- Carries one rotor and its motor on a folding quadcopter.
- Datum: rotor axis, z 0 at the underside of the arm with its cover on, x toward the hinge, mm.
- Hinge post at x 63, 3.3 to 3.5 thick. The root has z 4.8 to 12.0, less 0.2 play.
- A spring nose, 0.7 radius, z 7.4 to 11.0, holds the arm at two places. Seated, its centre is 3.6 from the hinge, at 8° (open) and -102.8° (folded) from the x direction.
- Motor can 7 x 20, axis z 6.2, from x 7 to 27; two 0.8 leads go past the post.
- Bushes 3 x 2 at z 9.9 and 14.8. Crown gear 6.03 radius below them.
- A cover 1.1 thick closes the underside, with screws at x 32 and 46. Its rim goes round the pod's tip, up to z 6.9. A folded leg lies beside the arm from y 4.8.
- Vented cap on top: 11.65 recess, 1.6 deep.
- Lift 0.38 N; rotor reaction 5.2 mN·m.
- 300,000 a year.

The motor has to go in from one side, so the arm is a trough open below, moulded in ABS with 1.0 to 1.1 mm walls. It is 9.6 mm wide, which keeps it inside the folded leg. With its cover it is 10.9 mm deep at the pod, and its top rises to z 11.8 at the root.

Two cradle ribs locate the can, and a third stops it 0.2 mm behind its end. The bushes press into seats with crush ribs, so an ordinary moulded bore grips them.

At the root a 1.3 mm gap under the bore lets the leads by. With the cover's 1.1 mm below it, that leaves 7.0 - 1.1 - 1.3 = 4.6 mm of height round the post. Lift gives 0.38 x 63 = 24 N·mm there. The bore and the folded notch leave about 2.9 mm of wall, so the stress is about 2.4 MPa. Both notches have 55° flanks, so that a firm push frees the nose.

A snap tongue at the tip holds the cover where no screw fits. A spigot on the pod takes the cap.

The part in FreeCAD (millimetres):

```python
"""Front left arm."""

import math
import FreeCAD as App
import Part
from FreeCAD import Vector

WALL = 1.0
SKIN = 1.1  # arms, flat covers and thin rims
DRAFT = 1.0
RIB_DRAFT = 0.6
PLAY = 0.2  # running fits, on the diameter
FAR = 120  # beyond any piece
SEAM_Z = 33
FRONT_ARM = 63
FRONT_SWEEP = -23
FRONT_FOLD = 110.8
FRONT_Z = 28.2  # underside of the pod
FRONT_POCKET = (SEAM_Z, 40.2)
END_PLAY = 0.2  # over each root, which a rubber ring holds down on its boss
ROOT_R = 3.6
POST_D = 3.4
ARM_W = 9.6
FRONT_ROOT = (FRONT_POCKET[0] - FRONT_Z, FRONT_POCKET[1] - END_PLAY - FRONT_Z)
FRONT_TOP = [(-10, 10.9), (8, 10.9), (38, FRONT_ROOT[1]), (70, FRONT_ROOT[1])]
FRONT_UNDER = [(-10, 0), (53, 0), (57.2, FRONT_ROOT[0]), (70, FRONT_ROOT[0])]
POD_R, POD_H = 7.5, 12.1
FRONT_BAND = (1.5, 6.9)  # where the cover's rim round the pod ends in x, and its height
FRONT_CATCHES = (190,)  # snap tongues round the pod
TONGUE_ARC = 26
BARB = 0.35
BARB_Z = 1.3
COVER_SCREWS, COVER_SEAT = (32, 46), 3
LEAD_GAP = 1.3  # way for the leads past the post
SCORE_X, SCORE = 19.5, (0.5, 0.2)  # line down each side of a front arm: width, depth
MOTOR_D = 7
MOTOR_L = 20
MOTOR_X, MOTOR_Z, CRADLES, MOTOR_PLAY = 7, 6.2, (10.5, 23), (0.1, 0.2)  # play before and behind it
GEAR_Z = (5.6, 9.7)
SHIM = 0.2  # between gear and lower bush, where the lift bears; chosen from 0.1 to 0.3 to set the mesh
BUSH_D = 3
BUSH_L = 2
BUSH_Z = (GEAR_Z[1] + SHIM, 14.8)
BUSH_PROUD = 0.2
CRUSH = 0.1
SPIGOT_D = 11.6
SPIGOT_H = 1.5
AIR_CIRCLES, AIR_HOLE_R, AIR_HOLES = (3.6, 4.2), 0.7, 6  # through pod and cap to the motor
HOUSING_D = 5  # of the bushes
FRONT_NOSE = 165  # way from the hinge to the spring's nose, which lies past the hinge so that folding lifts it out
NOTCH_R = 2.9
NOTCH_FLOOR = 0.2
NOTCH_FLANK = 55
SMALL = 1.4
SMALL_PILOT = 0.8 * SMALL


def slope(angle):
    return math.tan(math.radians(angle))


def polar(centre, angle, along, across=0):
    """The point so far along a line from centre at that angle, and so far to the line's left."""
    c, s = math.cos(math.radians(angle)), math.sin(math.radians(angle))
    return centre[0] + along * c - across * s, centre[1] + along * s + across * c


def level(line, x):
    """Height of a polyline at x."""
    (x0, z0), (x1, z1) = next(pair for pair in zip(line, line[1:]) if x <= pair[1][0])
    return z0 + (z1 - z0) * (x - x0) / (x1 - x0)


def shifted(points, by, closed=True):
    """A polyline moved to its left; an anticlockwise outline shrinks."""
    n, moved = len(points), []
    for k, point in enumerate(points):
        sides = [(points[i % n], points[(i + 1) % n]) for i in (k - 1, k) if closed or 0 <= i < n - 1]
        normals = [Vector(a[1] - b[1], b[0] - a[0], 0).normalize() for a, b in sides]
        step = (normals[0] + normals[-1]) * (by / (1 + normals[0].dot(normals[-1])))
        moved.append((point[0] + step.x, point[1] + step.y))
    return moved


def outline(points, radius=0, inset=0):
    """A polygon with rounded corners (one radius, or one for each corner), inset all round."""
    radii = list(radius) if isinstance(radius, (list, tuple)) else [radius] * len(points)
    if sum(a[0] * b[1] - b[0] * a[1] for a, b in zip(points, [*points[1:], points[0]])) < 0:
        points, radii = points[::-1], radii[::-1]
    corners = shifted(points, inset)
    bends = []
    for k, r in enumerate(radii):
        a, b, c = (Vector(*corners[(k + i) % len(corners)], 0) for i in (-1, 0, 1))
        if r:
            r -= math.copysign(1, (b - a).cross(c - b).z) * inset
            back, ahead = (a - b).normalize(), (c - b).normalize()
            half = back.getAngle(ahead) / 2
            reach = r / math.tan(half)
            middle = b + (back + ahead).normalize() * (r / math.sin(half) - r)
            bends.append((b + back * reach, middle, b + ahead * reach))
        else:
            bends.append((b,))
    edges = []
    for bend, following in zip(bends, [*bends[1:], bends[0]]):
        if len(bend) == 3:
            edges.append(Part.Arc(*bend).toShape())
        edges.append(Part.LineSegment(bend[-1], following[0]).toShape())
    return Part.Wire(edges)


def tapered(points, z0, z1, radius=0, draft=DRAFT, inset=0, at=None):
    """A prism from z0 to z1 that narrows toward z1; it has the outline's size at z0, or at the height given."""
    at, way = z0 if at is None else at, math.copysign(1, z1 - z0)
    ends = [outline(points, radius, inset + (z - at) * way * slope(draft)).translated(Vector(0, 0, z)) for z in (z0, z1)]
    return Part.makeLoft(ends, True, True)


def corners(x0, x1, y0, y1):
    return [(x0, y0), (x1, y0), (x1, y1), (x0, y1)]


def rib(x0, x1, y0, y1, root, tip, radius=0, draft=RIB_DRAFT):
    """A drafted block that has these sizes at its tip."""
    return tapered(corners(x0, x1, y0, y1), root, tip, radius, draft, at=tip)


def peg(at, d, root, tip, draft=RIB_DRAFT):
    """A drafted boss, or the pin of a hole, of diameter d at its tip."""
    height, base, way = abs(tip - root), Vector(*at, root), Vector(0, 0, math.copysign(1, tip - root))
    if not draft:
        return Part.makeCylinder(d / 2, height, base, way)
    return Part.makeCone(d / 2 + height * slope(draft), d / 2, height, base, way)


def pilot(at, d, mouth, floor):
    """A cored hole with a lead-in."""
    way = math.copysign(1, floor - mouth)
    return peg(at, d - abs(floor - mouth) * slope(RIB_DRAFT), mouth, floor).fuse(peg(at, d - 0.4, mouth, mouth + 0.5 * way, 40))


def ribbed_seat(d, mouth, floor):
    """A seat in plastic for a plain round part: a bore of the part's own size with four flat crush ribs."""
    half = (d - CRUSH) / 2
    return peg((0, 0), d, mouth, floor, 0).common(Part.makeBox(2 * half, 2 * half, floor - mouth, Vector(-half, -half, mouth)))


def under(line, radius=0):
    """All that lies below a polyline."""
    profile = outline([*line, (line[-1][0], -FAR), (line[0][0], -FAR)], [0, *[radius] * (len(line) - 2), 0, 0, 0])
    face = Part.Face(profile.rotated(Vector(0, 0, 0), Vector(1, 0, 0), 90).translated(Vector(0, -FAR, 0)))
    return face.extrude(Vector(0, 2 * FAR, 0))


def arm_bar(wall=0):
    """An arm without its pod, or with wall the channel inside it; the seam trims its underside."""
    length, half, root = FRONT_ARM, ARM_W / 2, ROOT_R + FRONT_ROOT[0] * slope(DRAFT)
    end = length - 2.7 + wall if wall else length + root
    plan = [(0, -half), (length - 22, -half), (length - 8, -root), (end, -root), (end, root), (length - 8, root), (length - 22, half), (0, half)]
    if wall:
        return tapered(plan, -1, 20, inset=wall, at=0).common(under(shifted(FRONT_TOP, -wall, False)))
    bar = tapered(plan, -1, 20, [0, 30, 30, root - 0.1, root - 0.1, 30, 30, 0], at=0).common(under(FRONT_TOP, 3))
    # Rim of the top, without the edges that run across it and the one inside the pod
    rim = [e for e in bar.Edges
           if all(abs(v.Z - level(FRONT_TOP, v.X)) < 0.01 for v in e.Vertexes)
           and (abs(e.CenterOfMass.y) > 0.1 or e.CenterOfMass.x > length)]
    return bar.makeFillet(0.9, rim)


LEG_RELIEF = 5.9  # the pod's skirt is cut away up to here for the folded leg


def pod(wall=0):
    return Part.makeCone(POD_R - wall, POD_R - wall - (POD_H - wall) * slope(DRAFT), POD_H - wall)


def sector(profile, middle, arc):
    """A profile (radius, z) swept about the rotor axis."""
    points = [Vector(r, 0, z) for r, z in profile]
    part = Part.Face(Part.makePolygon([*points, points[0]])).revolve(Vector(0, 0, 0), Vector(0, 0, 1), arc)
    return part.rotated(Vector(0, 0, 0), Vector(0, 0, 1), middle - arc / 2)


def tongue(angle, band_h):
    face = lambda z: POD_R - z * slope(DRAFT) - 0.01
    top = band_h + 0.3
    return sector([(face(top) - 0.98, top), (face(0) - 0.98, 0.15), (face(0) - 0.15, 0.15), (POD_R + BARB, WALL), (POD_R + BARB, BARB_Z),
                   (face(BARB_Z), BARB_Z), (face(top), top)], angle, TONGUE_ARC)


def skirt_cuts(band):
    """What the cover's rim takes of the pod."""
    return [rib(-12, band[0], -12, 12, -1, band[1], draft=DRAFT), rib(-12, LEG_RELIEF, 0, 12, -1, band[1], draft=DRAFT)]


def arm_skin():
    skin = pod()
    skin = skin.makeChamfer(0.3, [e for e in skin.Edges if e.CenterOfMass.z > POD_H - 0.01])
    return skin.fuse(arm_bar())


def motor_room():
    return Part.makeCylinder(MOTOR_D / 2, MOTOR_L, Vector(MOTOR_X, 0, MOTOR_Z), Vector(1, 0, 0))


def boss_top(x):
    return level(FRONT_UNDER, x) + COVER_SEAT + WALL


def lead_gap():
    # Way for the leads under the root
    return rib(FRONT_ARM - 2.9, FAR, -6, 6, FRONT_ROOT[0], FRONT_ROOT[0] + SKIN + LEAD_GAP)


def notch(hinge, angle, top, bottom):
    mouth = NOTCH_FLOOR + 1.3 * slope(NOTCH_FLANK)
    plan = [(NOTCH_R, NOTCH_FLOOR), (NOTCH_R, -NOTCH_FLOOR), (NOTCH_R + 1.3, -mouth), (NOTCH_R + 1.3, mouth)]
    return tapered([polar(hinge, angle, *corner) for corner in plan], top, bottom, draft=0.5, at=bottom)


def open_notch():
    """The way from the hinge to the notch that holds the arm open."""
    return FRONT_NOSE - FRONT_SWEEP - 180


def root_cuts():
    # Bore for the post, a notch for open and one for folded
    low, top = FRONT_ROOT
    hinge, bottom = (FRONT_ARM, 0), low + SKIN + LEAD_GAP
    bore = peg(hinge, POST_D + PLAY - 0.05, top + 1, bottom, 0.5).fuse(peg(hinge, POST_D + 0.1, top + 0.2, top - 0.4, 30))
    return [bore, *[notch(hinge, open_notch() - turn, top + 1, bottom) for turn in (0, FRONT_FOLD)]]


def scores():
    x, (width, depth) = SCORE_X, SCORE
    groove = tapered(corners(x - width / 2, x + width / 2, ARM_W / 2 - depth, ARM_W), 14, SKIN, at=SKIN)
    return [groove, groove.mirror(Vector(0, 0, 0), Vector(0, 1, 0))]


def arm():
    cradles = [rib(x - SKIN / 2, x + SKIN / 2, -5, 5, 20, MOTOR_Z + 1.4) for x in CRADLES]
    inside = cradles[0].fuse(cradles[1:]).cut(motor_room())
    stop = MOTOR_X + MOTOR_L + MOTOR_PLAY[1]
    inside = inside.fuse([rib(stop, stop + SKIN, -5, 5, 20, MOTOR_Z + 1.6), *[peg((x, 0), 3, 20, boss_top(x)) for x in COVER_SCREWS]])
    inside = inside.common(arm_bar(WALL / 2))

    part = arm_skin()
    part = part.cut([under(shifted(FRONT_UNDER, SKIN, False)), pod(WALL), arm_bar(SKIN), *skirt_cuts(FRONT_BAND)])
    part = part.fuse([inside, *[tongue(angle, FRONT_BAND[1]) for angle in FRONT_CATCHES]])
    # Spigot of the cap and housing of the bushes
    spigot = peg((0, 0), SPIGOT_D, POD_H, POD_H + SPIGOT_H, 0)
    spigot = spigot.makeChamfer(0.3, [e for e in spigot.Edges if e.CenterOfMass.z > POD_H + SPIGOT_H - 0.01])
    spigot = spigot.cut(peg((0, 0), SPIGOT_D - 2 * SKIN, POD_H, POD_H + SPIGOT_H, 0))
    mouths = BUSH_Z[0] + BUSH_PROUD, BUSH_Z[1] + BUSH_L - BUSH_PROUD  # shim and hub thrust on bronze only
    part = part.fuse(spigot)
    part = part.fuse([peg((0, 0), HOUSING_D, POD_H - 0.5, z) for z in mouths])
    part = part.cut([ribbed_seat(BUSH_D, z, z + BUSH_L) for z in BUSH_Z] + [peg((0, 0), 2.1, *BUSH_Z, 0)])
    part = part.cut([peg((0, 0), BUSH_D - 0.2, z, z + way * 0.35, 35) for z, way in zip(mouths, (1, -1))])
    part = part.cut([pilot((x, 0), SMALL_PILOT, boss_top(x), level(FRONT_TOP, x) - SKIN - 0.05) for x in COVER_SCREWS])
    part = part.cut([lead_gap(), *root_cuts(), *scores()])
    holes = AIR_HOLES // 2
    part = part.cut([peg(polar((0, 0), 60 + k * 360 / holes, AIR_CIRCLES[0]), 2 * AIR_HOLE_R, POD_H, POD_H - WALL, 0) for k in range(holes)])
    return part.removeSplitter()


result = arm()
Part.show(result)
```
